This part is the face of a hand-held door opener for wafer pods. It lies on the door and holds the front bearings of two latch keys. Datum: middle of the front face of the housing behind it, 310 x 50 mm, corners R7.

- Bearings 26 x 5 mm, inner rings 19.9 mm across, at (±129, 8.5), from 1.5 to 6.5 mm forward. Spacing 258 ±0.2 mm from 18 to 25 C. Each takes 650 N sideways and 130 N forward.
- Key collars, 16 mm, end 8.2 mm forward and may stand 0.5 mm proud of this part. Nothing else may, bar the keys' necks and heads, which reach 15.5 mm forward.
- M3 threads in the housing at x ±50 and ±150, y ±20.
- 6 mm pins at (±16.5, 6) from each key, 4.25 mm high.
- The linkage reaches 1.5 mm forward over the housing's pocket: two bays of 44 x 40.5 mm, corners R12, centred at (±129, 0.25), and between them a channel 21 mm wide, centred on y -5.7. Two 10 mm screw heads reach 3 mm, on arcs of 21.2 mm radius, 45 degrees either side of straight down from each key.
- Keep it light. 200 a year.

Key spacing decides the material. Over 7 degrees aluminium moves 0.04 mm in 258 mm, where a plastic such as polypropylene would move more than 0.2 mm. I mill 6061-T6 and anodise it, with the bearing seats and pin holes masked. Both seats are cut in one set-up.

The 8 mm thickness is a stack: 1.5 mm for the linkage, 5 mm of bearing and a 1.5 mm lip that takes the forward pull. Inside the lip a 23 mm relief keeps the turning inner ring from rubbing. The collars then stand 0.2 mm proud.

Curved tracks, 13 mm wide and 2 mm deep, clear the screw heads by 1.5 mm at the sides and 0.5 mm in front. A hollow of 208 x 19 x 4 mm between the bearings saves about 42 g and leaves 2.5 mm of face. The M3 heads sit 1 mm below the surface in 4 mm counterbores, and the outer edges are broken by 0.3 mm.

CAD program (CadQuery, mm):

```python
"""Plate. z points forward from its front face, which is 8 mm forward of the housing's."""

from math import cos, hypot, radians, sin
import cadquery as cq

LENGTH, HEIGHT, CORNER_R, EDGE = 310, 50, 7, 0.3
PLATE_T = 8
SCREW_PITCH, SCREW_ROWS = 100, 40
SCREW_HOLE, CBORE_D, CBORE_DEEP = 3.4, 6, 4
KEY_X, KEY_Y, STROKE = 129, 8.5, 90
COLLAR_HOLE = 16.5
FRONT_D = 26
FRONT_RELIEF = 23
FRONT_MOUTH = 27
PRESS = 0.02
FRONT_SEAT = FRONT_D - PRESS
BEARING_W = 5
LIP = 1.5
COVER = 1
PLATE_POCKET = PLATE_T - LIP - BEARING_W
BAY_W, BAY_H, BAY_R, BAY_Y = 44, 40.5, 12, 0.25
CHANNEL_W, CHANNEL_Y = 21, -5.7
TRACK_W, TRACK_DEEP = 13, 2
HOLLOW_L, HOLLOW_W, HOLLOW_R, HOLLOW_DEEP = 208, 19, 6, 4
THROW = 15
FLANK = 3
CRANK_R = hypot(THROW, THROW)
STOP_D = 6
STOP_X = 16.5
STOP_Y = FLANK + STOP_D / 2
STOP_HOLE = 6.05
STOP_IN_PLATE = 3
SHOULDER_AT = LIP + BEARING_W
IDLER, DRIVE = (-KEY_X, KEY_Y), (KEY_X, KEY_Y)
SCREWS = [(i * SCREW_PITCH, j * SCREW_ROWS) for j in (-0.5, 0.5) for i in (-1.5, -0.5, 0.5, 1.5)]
STOPS = [(-STOP_X, STOP_Y), (STOP_X, STOP_Y)]


def around(spots, axes=(IDLER, DRIVE)):
    return [(x + u, y + v) for x, y in axes for u, v in spots]


def at(z):
    return cq.Workplane("XY", origin=(0, 0, z))


def pocket():
    """A bay for each crank and a channel for the link"""
    bays = (
        at(-PLATE_T)
        .pushPoints([(-KEY_X, BAY_Y), (KEY_X, BAY_Y)])
        .rect(BAY_W, BAY_H)
        .extrude(PLATE_POCKET)
        .edges("|Z")
        .fillet(BAY_R)
    )
    channel = at(-PLATE_T).center(0, CHANNEL_Y).rect(2 * KEY_X, CHANNEL_W).extrude(PLATE_POCKET)
    return bays.union(channel)


def hollow():
    """Lightens the plate between the bays"""
    return (
        at(-SHOULDER_AT)
        .center(0, CHANNEL_Y)
        .rect(HOLLOW_L, HOLLOW_W)
        .extrude(HOLLOW_DEEP)
        .edges("|Z")
        .fillet(HOLLOW_R)
    )


def track(axis):
    half = radians(STROKE / 2)
    s, c = sin(half), cos(half)
    cap = TRACK_W / 2
    inner, outer = CRANK_R - cap, CRANK_R + cap
    tip_x, tip_y = CRANK_R * s + cap * c, -CRANK_R * c + cap * s
    return (
        at(-SHOULDER_AT)
        .center(*axis)
        .moveTo(-outer * s, -outer * c)
        .threePointArc((0, -outer), (outer * s, -outer * c))
        .threePointArc((tip_x, tip_y), (inner * s, -inner * c))
        .threePointArc((0, -inner), (-inner * s, -inner * c))
        .threePointArc((-tip_x, tip_y), (-outer * s, -outer * c))
        .close()
        .extrude(TRACK_DEEP)
    )


plate = (
    cq.Workplane("XY")
    .rect(LENGTH, HEIGHT)
    .extrude(-PLATE_T)
    .edges("|Z")
    .fillet(CORNER_R)
    .faces("|Z")
    .edges()
    .chamfer(EDGE)
)
plate = (
    plate.faces(">Z")
    .workplane(origin=(0, 0, 0))
    .pushPoints(SCREWS)
    .cboreHole(SCREW_HOLE, CBORE_D, CBORE_DEEP)
)
plate = (
    plate.faces(">Z")
    .workplane(origin=(0, 0, 0))
    .pushPoints([IDLER, DRIVE])
    .hole(COLLAR_HOLE)
)

# Pocket, tracks for the pivots' heads, bearing seats and holes for the stop pins
plate = plate.cut(pocket()).cut(hollow())
for axis in (IDLER, DRIVE):
    plate = plate.cut(track(axis))
for diameter, floor in ((FRONT_MOUTH, SHOULDER_AT), (FRONT_SEAT, LIP), (FRONT_RELIEF, COVER)):
    plate = plate.cut(
        at(-PLATE_T).pushPoints([IDLER, DRIVE]).circle(diameter / 2).extrude(PLATE_T - floor)
    )
plate = plate.cut(
    at(-SHOULDER_AT).pushPoints(around(STOPS)).circle(STOP_HOLE / 2).extrude(STOP_IN_PLATE)
)

result = plate
```
